- The fixed core of a fog nozzle: leads water from a swivel coupling to a ring-shaped outlet.
- Datum: the coupling's front face. Behind it the coupling is bored 74 mm, with a race of 4.76 mm balls at 6.5 mm and a hose gasket at 18 mm.
- A sleeve slides on the outside to change the pattern. Its rear face rests at 56 mm and it moves 15 mm forward. It has bores of 92 mm (rear) and 82 mm (front, sealed) and a six-start trapezoidal thread, 90 mm, 36 mm lead. An M8 stop screw points inwards from it at 63 mm.
- A 72 mm baffle stands on a central stem, M12 in the barrel, with its rim at 152 mm and its rear cone at 30°. The ring gap should be about 960 mm².
- Inlet waterway 57 mm; up to 12 bar flowing, gritty.
- 1,000 a year.

Everything here is round and concentric, so the barrel is turned from 6061 bar. The web's windows and the six-start thread are then milled, and it is hard anodised for the sliding sleeve.

The baffle can be pushed with up to 1.2 MPa x 4,070 mm² = 4.9 kN. Three spokes, 5 mm wide and 15 mm deep, carry its hub. Over their 16 mm length they bend at about 70 MPa. The windows leave roughly 1,700 mm², well over the ring gap, so the web does not throttle the flow.

Past the web the mouth opens to 62 mm, turns outwards on an 8 mm radius and leaves along a 40° lip. Against the baffle's 30° cone the passage narrows steadily to 4.1 mm at the rim.

Outside, a 104 mm collar ending at 56 mm is the sleeve's rear stop. A 23 mm wide groove gives the 8 mm screw its 15 mm of travel and stops it in front. An O-ring groove at 145 mm seals the sleeve.

CAD program (FreeCAD, mm):

```python
"""Nozzle barrel."""

from math import cos, radians, sin, tan

import FreeCAD as App
import Part
from FreeCAD import Vector

WATERWAY = 57
EDGE = 0.4
COAT_PLAY = 0.2
GLAND = {1.6: (1.42, 2.2), 2: (1.6, 2.7), 2.5: (2, 3.4)}  # O-ring cord: its groove's depth and width
SWIVEL_D = 74
SWIVEL_L = 18
SWIVEL_RACE = 6.5
SWIVEL_BALL = 4.76
SPIGOT_PLAY = 0.5
RACE_ARC, RACE_PLAY = 0.12, 0.04  # a groove's radius and depth over the ball's: under thrust the balls bear on the flanks, at 40 to 50 degrees
SKIRT_END, GUIDE_D, SHAPER_TRAVEL, THROAT_D, THROAT_END = 56, 92, 15, 82, 150
SHAPER_THREAD, SHAPER_PITCH, STARTS, FLANK, FLANK_PLAY, HELIX_START = 90, 6, 6, 15, 0.3, 88.5  # Tr 90 x 36 P6: fog to straight stream in 150 degrees
SHAPER_LEAD = STARTS * SHAPER_PITCH
BARREL_ROOT = SHAPER_THREAD - SHAPER_PITCH - 1
BARREL_THREAD = (94, 124)
THROAT_SEAL = 145
MOUTH_D = 62
MOUTH_R = 8
LIP_ANGLE = 40
WEB_REAR, WEB_FRONT, WEB_HUB, SPOKE, SPOKES = 100, 115, 24, 5, 3
RING_BORE = 102
STOP_SCREW = 63
STOP_THREAD = 8


def polar(r, angle):
    return r * cos(radians(angle)), r * sin(radians(angle))


def groove(d0, d1, z, width):
    base = Vector(0, 0, z - width / 2)
    return Part.makeCylinder(d1 / 2, width, base).cut(Part.makeCylinder(d0 / 2, width, base))


def gland(bore, z, cord=2.5):
    """An O-ring's groove in a shaft that runs in this bore."""
    depth, width = GLAND[cord]
    return groove(bore - 2 * depth, bore + 1, z, width)


def race(d, z, ball):
    """A ball groove on a spigot."""
    return Part.makeTorus(d / 2 + RACE_ARC - RACE_PLAY, ball / 2 + RACE_ARC, Vector(0, 0, z))


def thread_gap(d):
    """The width of the shaper thread's groove at this diameter, on the barrel."""
    return (SHAPER_PITCH + FLANK_PLAY) / 2 + (d - SHAPER_THREAD + SHAPER_PITCH / 2) * tan(radians(FLANK))


def thread_groove(root, z0, z1):
    """The groove of one start, which begins on +x at z0."""
    out = root + SHAPER_PITCH + 2
    helix = Part.makeHelix(SHAPER_LEAD, z1 - z0, root / 2)
    points = [
        Vector(d / 2, 0, end * thread_gap(d) / 2)
        for d, end in ((root, -1), (out, -1), (out, 1), (root, 1))
    ]
    profile = Part.makePolygon(points + points[:1])
    return helix.makePipeShell([profile], True, True).translated(Vector(0, 0, z0))


def barrel_blank():
    bore, spigot, guide = WATERWAY / 2, (SWIVEL_D - SPIGOT_PLAY) / 2, (GUIDE_D - COAT_PLAY) / 2
    m, throat, skirt = SHAPER_THREAD / 2, (THROAT_D - COAT_PLAY) / 2, RING_BORE / 2 + 1
    (start, end), lip, mouth = BARREL_THREAD, THROAT_D / 2 - 1, MOUTH_D / 2
    corner, blend = THROAT_END - (lip - mouth) * tan(radians(LIP_ANGLE)), MOUTH_R * tan(radians(45 - LIP_ANGLE / 2))
    out, rise = polar(blend, LIP_ANGLE)
    mid_r, mid_z = polar(MOUTH_R, 135 + LIP_ANGLE / 2)
    points = [Vector(r, 0, z) for r, z in [
        (mouth, corner - blend), (mouth, WEB_FRONT),
        (12 / 2, WEB_FRONT), (12 / 2, WEB_REAR), (bore, WEB_REAR),
        (bore, -SWIVEL_L + EDGE), (bore + EDGE, -SWIVEL_L),
        (spigot - EDGE, -SWIVEL_L), (spigot, -SWIVEL_L + EDGE),
        (spigot, 0.3), (39 - EDGE, 0.3), (39, 0.3 + EDGE),
        (39, 21.5), (44.5 - EDGE, 21.5), (44.5, 21.5 + EDGE),
        (44.5, 27 - EDGE), (44.5 - EDGE, 27), (43, 27), (43, 29),
        (skirt, SKIRT_END - 2), (skirt, SKIRT_END - EDGE), (skirt - EDGE, SKIRT_END),
        (guide, SKIRT_END), (guide, start - 9 - EDGE), (guide - EDGE, start - 9),
        (throat, start - 9), (throat, start - 3.5), (m, start), (m, end - 4), (throat, end),
        (throat, THROAT_END - EDGE), (throat - EDGE, THROAT_END), (lip, THROAT_END),
        (mouth + out, corner + rise),
    ]]
    arc = Part.Arc(points[-1], Vector(mouth + MOUTH_R + mid_r, 0, corner - blend + mid_z), points[0])
    outline = Part.Wire(Part.makePolygon(points).Edges + [arc.toShape()])
    blank = Part.Face(outline).revolve(Vector(0, 0, 0), Vector(0, 0, 1), 360)
    blank = blank.cut(race(SWIVEL_D, -SWIVEL_RACE, SWIVEL_BALL))
    blank = blank.cut(groove(THROAT_D, GUIDE_D + 1, STOP_SCREW + SHAPER_TRAVEL / 2, SHAPER_TRAVEL + STOP_THREAD))
    return blank.cut(gland(THROAT_D, THROAT_SEAL))


web = WEB_FRONT - WEB_REAR
spoke = Part.makeBox(WATERWAY / 2, SPOKE, web, Vector(WEB_HUB - WATERWAY / 4, -SPOKE / 2, WEB_REAR))
windows = groove(WEB_HUB, WATERWAY - 1, (WEB_REAR + WEB_FRONT) / 2, web)
for k in range(SPOKES):
    windows = windows.cut(spoke.rotated(Vector(0, 0, 0), Vector(0, 0, 1), 360 * k / SPOKES))
corners = [e for e in windows.Edges if abs(e.tangentAt(e.FirstParameter).z) > 0.99]
windows = windows.makeFillet(5.5, corners)

barrel = barrel_blank().cut(windows)
turn = thread_groove(BARREL_ROOT, HELIX_START, BARREL_THREAD[1] + 2)
for k in range(STARTS):
    barrel = barrel.cut(turn.rotated(Vector(0, 0, 0), Vector(0, 0, 1), 360 * k / STARTS))

result = barrel.removeSplitter()
Part.show(result)
```
